- Covers an upright cable duct on a machine column, and comes off for service.
- Datum: the column's flat face, at the duct's centre line and mid-height.
- Neighbour: a fixed U-shaped base, 89 mm wide outside and 645 mm long, its flanges standing 25 mm off the column. It has M4 nuts in both flanges, 15 mm off the column's face, 305 mm above and below the datum.
- Cables and tubes inside stand up to 33 mm off the column's face. They pass through both ends, which stay open.
- No load but its own weight and a knock from a passing hand.
- Coolant mist; the duct is in plain view.
- 120 needed each year.

Since the cables stand 33 mm off the column, the lid's front stands 40 mm off it, which leaves about 5 mm before them. It is a U of 1.5 mm DC01, laser cut and folded twice, then painted grey all over, since bare DC01 rusts in coolant mist. Nothing loads it, so the thin gauge will do, and the folds keep the long front straight.

Inside, the sides are 90 mm apart, 1 mm more than the base's width. That makes the lid 93 mm wide. At just 89 mm inside it would have no play: paint on the four meeting faces takes about 0.3 mm, and the lid and the base can each be 0.3 mm out in their folds, so the lid could be 0.9 mm too tight and jam. The play of 0.5 mm a side takes that up, with 0.1 mm to spare in all; the screws draw the sides in against the flanges. The sides stop 1 mm short of the column, so the screws pull on the base and the lid's edge doesn't rub the column's surface.

Four 4.5 mm holes take the M4 screws from the sides. The front stays plain, and with that play a fitter can lift the lid straight off without disturbing a cable.

CAD program (FreeCAD, mm):

```python
"""Duct lid."""

import FreeCAD as App
import Part
from FreeCAD import Vector

BACK = Vector(0, 1, 0)
CLEAR = {3: 3.4, 4: 4.5, 5: 5.5, 6: 6.6, 8: 9, 12: 13.5}  # ISO 273, medium
THIN = 1.5
DUCT_W = 93  # the lid's alone: inside, it has 1 of play over the base's 89
DUCT_D = 40
DUCT_L = 645
DUCT_LID_HOLES = 305


def pair(half, about=0):
    return about - half, about + half


def rounded(x, depth, width, radius):
    """A box as long as the duct, with its two long edges at x rounded."""
    box = Part.makeBox(depth, width, DUCT_L, Vector(x, -width / 2, -DUCT_L / 2))
    edges = [e for e in box.Edges if abs(e.CenterOfMass.x - x) < 1e-6 and abs(e.CenterOfMass.z) < 1e-6]
    return box.makeFillet(radius, edges)


# A folded sheet: inside radii are one thickness
outside = rounded(-DUCT_D, DUCT_D - 1, DUCT_W, 2 * THIN)
inside = rounded(-DUCT_D + THIN, DUCT_D, DUCT_W - 2 * THIN, THIN)
lid = outside.cut(inside)

for z in pair(DUCT_LID_HOLES):
    lid = lid.cut(Part.makeCylinder(CLEAR[4] / 2, DUCT_W, Vector(-15, -DUCT_W / 2, z), BACK))

result = lid
Part.show(result)
```
